At the back of a robot's base, this housing guides a sliding stop and backs two crush cups that end the turret's travel. Heights are from its seat on the base, angles from its middle, radii from the turret's axis. Nine M12 threads lie at radius 285, at ±25, ±32, ±39, ±46 and -18°. The slider needs a track from radius 300 to 350, its floor 18 high and open over ±39°; its nose reaches inward 33 high. A dog sweeps inside radius 281 above height 36. Inside radius 268 the base itself rises 30 above the seat. A keeper plate lies at height 80 on four M6 screws, radius 364, at ±9 and ±27°. Each 42 mm cup lies 57 high, square to the ±30° radius and 311 mm out, its back 81 beyond that radius; an M8 x 180 screw from behind clamps 134 of cup. The drive pushes with 40 kN; one crash may reach 150 kN. Make 600 a year, for a dusty floor.

In a crash this part may dent but mustn't shatter, so it is ductile iron. A curved floor, a wall and two posts in one piece suit a sand casting, milled from both sides.

The floor is 29 mm thick. The track is milled 11 into it, and the floor stays 4 below the slider's nose and 7 below the dog. The M12 heads would stand in the dog's way, so they sink 13 mm into counterbores.

An outer wall, 20 to 23 mm thick, holds the slider against outward thrust and carries the keeper. Each post is 36 mm thick, which the screw's length sets, and runs into the wall. With the cup's axis 28 mm above the floor, 40 kN bends 60 mm of post width by 40,000 × 28 / (60 × 36² / 6) = 86 MPa. At 150 kN that would be over 320, less what the wall takes, so I expect local yielding and an inspection after a crash.

The model, in CadQuery:

```python
"""Stop housing. z is the turret's axis and starts at the base's foot, so the seat lies at z = 232; the housing's middle lies on +x."""

import math
import cadquery as cq


def polar(r, angle):
    return r * math.cos(math.radians(angle)), r * math.sin(math.radians(angle))


def moved(points, angle):
    (c, s) = polar(1, angle)
    return [(c * u - s * v, s * u + c * v) for u, v in points]


def mirrored(half):
    """A closed outline from the half that lies above its first axis."""
    return half + [(u, -v) for u, v in reversed(half) if v]


STOCK, DRAFT = 4, 1.5  # machining stock and draft of sand castings
BAND_RUN = 10  # a bent pad runs on straight by this at both ends
PITCH = {6: 1}
TAP_DRILL = {6: 5}
CLEARANCE = {8: 9, 12: 13.5}
HOUSING_BOLT_ANGLES = [46 - 7 * k for k in range(5)]  # from the housing's middle: all five on the negative side, the first four on the positive
HOUSING_BOLTS = [polar(285, way * angle) for way, count in ((-1, 5), (1, 4)) for angle in HOUSING_BOLT_ANGLES[:count]]
HOUSING_GRIP = 16
KEEPER_BOLTS = mirrored([polar(364, 9), polar(364, 27)])
KEEPER_LENGTH, KEEPER_GRIP = 16, 6.35
BOX_HEIGHT = 235
HOUSING_Z, HOUSING_RADII, HOUSING_ANGLE = (BOX_HEIGHT - 3, 261, 312), (270, 353, 377), 53  # seat, floor, top; inner edge, both faces of the wall; half its seat
TRACK = (300, 350)
TRACK_Z = 250
TRACK_ANGLE = 39
CUP_WIDTH, CUP_BUFFER, CUP_POST = 146, 12, 36  # the cup; the rubber on it; the post behind it
CUP_ANGLE, CUP_X, CUP_Z, BUFFER_Y = 30, 311, 289, -77  # each cup lies square to the radius at this angle, and its buffer's face this far before it
POST_FACE = BUFFER_Y + CUP_BUFFER + CUP_WIDTH
KEEPER_ANGLE = 28


def band(inner, outer, half, z, height, radius=9.5):
    """A strip that is bent about the origin, half degrees to each side of the first axis, and runs on straight at both ends."""
    end = moved(
        [
            (outer, 0),
            (outer, BAND_RUN - radius),
            (outer - radius, BAND_RUN),
            (inner + radius, BAND_RUN),
            (inner, BAND_RUN - radius),
            (inner, 0),
        ],
        half,
    )
    return (
        cq.Workplane("XY", origin=(0, 0, z))
        .moveTo(inner, 0)
        .lineTo(outer, 0)
        .threePointArc(polar(outer, half / 2), end[0])
        .lineTo(*end[1])
        .tangentArcPoint(end[2], relative=False)
        .lineTo(*end[3])
        .tangentArcPoint(end[4], relative=False)
        .lineTo(*end[5])
        .threePointArc(polar(inner, half / 2), (inner, 0))
        .close()
        .extrude(height)
        .mirror("XZ", union=True)
    )


def pad(y, z):
    """The room over a machined face beside a post, before it is turned to the cup's angle."""
    return (
        cq.Workplane("XY", origin=(CUP_X - 3, y, z))
        .rect(84, 22)
        .extrude(HOUSING_Z[2] + 6 - z)
        .edges("|Z")
        .fillet(9.5)
    )


(seat, floor, top), (inner, wall, outer), back = HOUSING_Z, HOUSING_RADII, POST_FACE + CUP_POST + 5
low, high, lean = seat - STOCK, top + STOCK, math.tan(math.radians(DRAFT))

# the posts on the floor
post = (
    cq.Workplane("XY", origin=(CUP_X + 10, (POST_FACE - STOCK + back + 8) / 2, floor))
    .sketch()
    .rect(68, back + 8 - (POST_FACE - STOCK))
    .vertices()
    .fillet(3)
    .finalize()
    .extrude(high - floor, taper=DRAFT)
    .rotate((0, 0, 0), (0, 0, 1), CUP_ANGLE)
)
body = (
    cq.Workplane("XY", origin=(0, 0, low))
    .circle(outer + 20)
    .circle(inner + 4)
    .extrude(floor - low)
    .union(post)
    .union(post.mirror("XZ"))
)
body = (
    body.edges()
    .filter(lambda e: abs(e.Center().z - floor) < 0.001 and not e.IsClosed())
    .fillet(3)
    .intersect(cq.Workplane("XY", origin=(0, 0, low)).circle(wall + 10).extrude(high - low))
)

# the floor and the wall
corners = [
    (inner, low),
    (outer, low),
    (outer - lean * (high - low), high),
    (wall + lean * (high - floor), high),
    (wall, floor),
    (inner + lean * (floor - low), floor),
]
section = (
    cq.Sketch()
    .polygon(corners + corners[:1])
    .vertices(">Y")
    .fillet(2)
    .reset()
    .vertices(cq.selectors.NearestToPointSelector((wall, floor, 0)))
    .fillet(3)
    .reset()
    .vertices(cq.selectors.NearestToPointSelector((inner, floor, 0)))
    .fillet(2)
    .reset()
)
body = body.union(cq.Workplane("XZ").placeSketch(section).revolve(360, (0, 0, 0), (0, 1, 0)))

# the ends
ends = moved([(CUP_X + 10, back), (CUP_X - 15, back)], CUP_ANGLE)
limits = mirrored([(outer + 20, ends[0][1]), *ends, (0, 0)])
body = body.intersect(
    cq.Workplane("XY", origin=(0, 0, low))
    .placeSketch(cq.Sketch().polygon(limits + limits[:1]).vertices().fillet(6).reset())
    .extrude(high - low, taper=DRAFT)
)

# seat, keeper seat and track
housing = (
    body.cut(band(inner - 2, outer + 2, HOUSING_ANGLE, seat - 6, 6))
    .cut(band(TRACK[1], outer + 2, KEEPER_ANGLE + 2, top, 6))
    .cut(band(*TRACK, TRACK_ANGLE, TRACK_Z, floor - TRACK_Z + 2))
)

# cup face, screw face and cup screw of each post
cup_screw = (
    cq.Workplane("XZ", origin=(CUP_X, POST_FACE + CUP_POST / 2, CUP_Z))
    .circle(CLEARANCE[8] / 2)
    .extrude(CUP_POST / 2 + 1, both=True)
)
post_cuts = (
    pad(POST_FACE - 11, floor + 3)
    .union(pad(POST_FACE + CUP_POST + 11, CUP_Z - 12))
    .union(cup_screw)
    .rotate((0, 0, 0), (0, 0, 1), CUP_ANGLE)
)
housing = housing.cut(post_cuts).cut(post_cuts.mirror("XZ"))

# screw holes; their counterbores also clear the cast fillets above the floor
housing = (
    housing.copyWorkplane(cq.Workplane("XY", origin=(0, 0, floor + 2 * STOCK)))
    .pushPoints(HOUSING_BOLTS)
    .cboreHole(CLEARANCE[12], 20, floor - seat - HOUSING_GRIP + 2 * STOCK)
)

# keeper screws: tap drill, then thread
thread = math.ceil(KEEPER_LENGTH - KEEPER_GRIP + 2 * PITCH[6])
housing = (
    housing.copyWorkplane(cq.Workplane("XY", origin=(0, 0, top)))
    .pushPoints(KEEPER_BOLTS)
    .cboreHole(TAP_DRILL[6], 6, thread, math.ceil(thread + 2.5 * PITCH[6]))
)

result = housing
```
